- Closes a small switch box on a robot's teaching handle, and carries the record button.
- Datum: the middle of the box's narrow end.
- Box: 123 mm long. It is 16 wide at the narrow end, widens to 46 within 32 mm, and has corners of radius 2 there and 10 elsewhere. Its pocket is 83 by 40 mm.
- M3 threads in the rim: 21 and 116 mm from the end, 11 to either side. They are 7 mm deep, for screws 8 long.
- Button: a 12 mm thread and a nut behind, 67 mm from the end, on the middle line.
- A thumb presses with up to 50 N. Gloves and sleeves brush the edge, in oil mist.
- One per robot, so 800 a year.

A thumb pressing on the middle of a 40 mm span is the only real load. With 2 mm sheet, a strip 40 wide less the button's hole sees 50 × 40 / 4 = 500 N mm, or about 27 MPa. That is little for 5052.

The same 2 mm leaves the 8 mm screws 6 mm of thread in the box, and gives the button's nut a firm seat.

The lid follows the box's outline exactly, so no edge stands out to catch a sleeve. It is a flat piece with five holes, 3.4 mm for the screws and 12.4 for the button, and the laser cuts everything in one pass. Tumbling rounds the edges. Anodising guards it against oil and sweat.

CAD program (build123d, mm):

```python
"""Button lid. The middle of the box's narrow end is at x = 13, y = 0; the lid's underside is at z = 0."""

import math
from collections import namedtuple
from build123d import *

KEYBOX_X, KEYBOX_W, KEYBOX_Z, NOSE_W, NOSE_L = (13, 136), 46, (76, 112), 16, 32
METRIC = {3: (0.5, 3.4, 5.5, 2.5), 4: (0.7, 4.5, 7, 3), 5: (0.8, 5.5, 8.5, 4), 6: (1, 6.6, 10, 5), 8: (1.25, 9, 13, 6), 10: (1.5, 11, 16, 8), 12: (1.75, 13.5, 18, 10)}
TAP_DRILL = {3: 2.5, 4: 3.3, 5: 4.2, 6: 5, 8: 6.8, 10: 8.5, 12: 10.2}
X, Y, Z = Vector(1, 0, 0), Vector(0, 1, 0), Vector(0, 0, 1)
Holes = namedtuple("Holes", "points out d depth core", defaults=[0])


def face(origin, out):
    """The plane at origin that looks along out."""
    return Plane(origin, x_dir=X if abs(out.X) < 0.01 else Y if abs(out.Y) < 0.01 else Z, z_dir=out)


def tapped(points, out, m, depth, through=False):
    return Holes([Vector(p) for p in points], out, m, depth, depth if through else depth + 3 * METRIC[m][0])


def turned(outside, inside=(), at=Plane.XY, mode=Mode.ADD, blends=()):
    """Revolves the section between two outlines (radius, height); blends: (corner of the outside, radius)."""
    inside = inside or [(0, outside[0][1]), (0, outside[-1][1])]
    with BuildSketch(Plane(at.origin, at.x_dir, -at.y_dir)) as section:
        Polygon(*outside, *inside[::-1], align=None)
        for k, radius in blends:
            fillet(section.vertices().sort_by_distance((*outside[k], 0))[0], radius)
    return revolve(section.sketch.faces(), Axis(at.origin, at.z_dir), mode=mode)


def outline(*corners):
    """A polygon; a corner's third number is its radius."""
    with BuildSketch() as sketch:
        Polygon(*[c[:2] for c in corners], align=None)
        for c in corners:
            if len(c) > 2 and c[2]:
                fillet(sketch.vertices().sort_by_distance((*c[:2], 0))[0], c[2])
    return sketch.sketch


def prism(sketch, along, start, end, draft=0, edge=0, mode=Mode.ADD):
    """Extrudes a sketch of (x, y) along Z, of (x, z) along Y or of (y, z) along X, and rounds its far edge."""
    plane = Plane.XY.offset(start) if along == Z else Plane.XZ.offset(-start) if along == Y else Plane.YZ.offset(start)
    way = along * math.copysign(1, end - start)
    with BuildPart(mode=Mode.PRIVATE) as body:
        for section in (sketch if plane.z_dir.dot(way) > 0 else sketch.mirror(Plane.XZ)).faces():
            extrude(section if section.normal_at().Z > 0 else -section, abs(end - start), dir=Z, taper=draft)
        if edge:
            fillet(body.edges().group_by(Axis.Z)[-1], edge)
    return add(Plane(plane.origin, plane.x_dir, way) * body.part, mode=mode)


def drill(*patterns):
    cutters = []
    for holes in patterns:
        core = [(TAP_DRILL[holes.d] / 2, holes.depth), (TAP_DRILL[holes.d] / 2, holes.core)] if holes.core > holes.depth else []
        with BuildPart(mode=Mode.PRIVATE) as hole:
            turned([(holes.d / 2, 0), (holes.d / 2, holes.depth), *core])
        cutters += [face(p, -holes.out).location * hole.part for p in holes.points]
    add(cutters, mode=Mode.SUBTRACT)


def plate(flat, thickness, *patterns):
    with BuildPart() as piece:
        prism(flat, Z, 0, thickness)
        if patterns:
            drill(*patterns)
    return piece.part


def pierced(flat, *groups):
    """A flat outline less groups of round holes (diameter, places)."""
    with BuildSketch() as sketch:
        add(flat)
        for d, places in groups:
            with Locations(*places):
                Circle(d / 2, mode=Mode.SUBTRACT)
    return sketch.sketch


KEYBOX_LID_T = 2
LID_TAPS = tapped([(x, y, KEYBOX_Z[1]) for x in (KEYBOX_X[0] + 21, KEYBOX_X[1] - 7) for y in (-11, 11)], Z, 3, 7)
BUTTON_X, BUTTON_D = 80, 12


def keybox_outline(grow=0):
    """The box's outline. Its narrow end lets a key at the screws that hold the handle on the robot."""
    nose, rear = KEYBOX_X
    side = [(nose, NOSE_W / 2, 2), (nose + NOSE_L, KEYBOX_W / 2, 10), (rear, KEYBOX_W / 2, 10)]
    with BuildSketch() as plan:
        add(outline(*[(x, -y, r) for x, y, r in side], *side[::-1]))
        if grow:
            offset(amount=grow)
    return plan.sketch


def button_lid_outline():
    return pierced(keybox_outline(), (METRIC[3][1], [(p.X, p.Y) for p in LID_TAPS.points]), (BUTTON_D + 0.4, [(BUTTON_X, 0)]))


result = plate(button_lid_outline(), KEYBOX_LID_T)
```
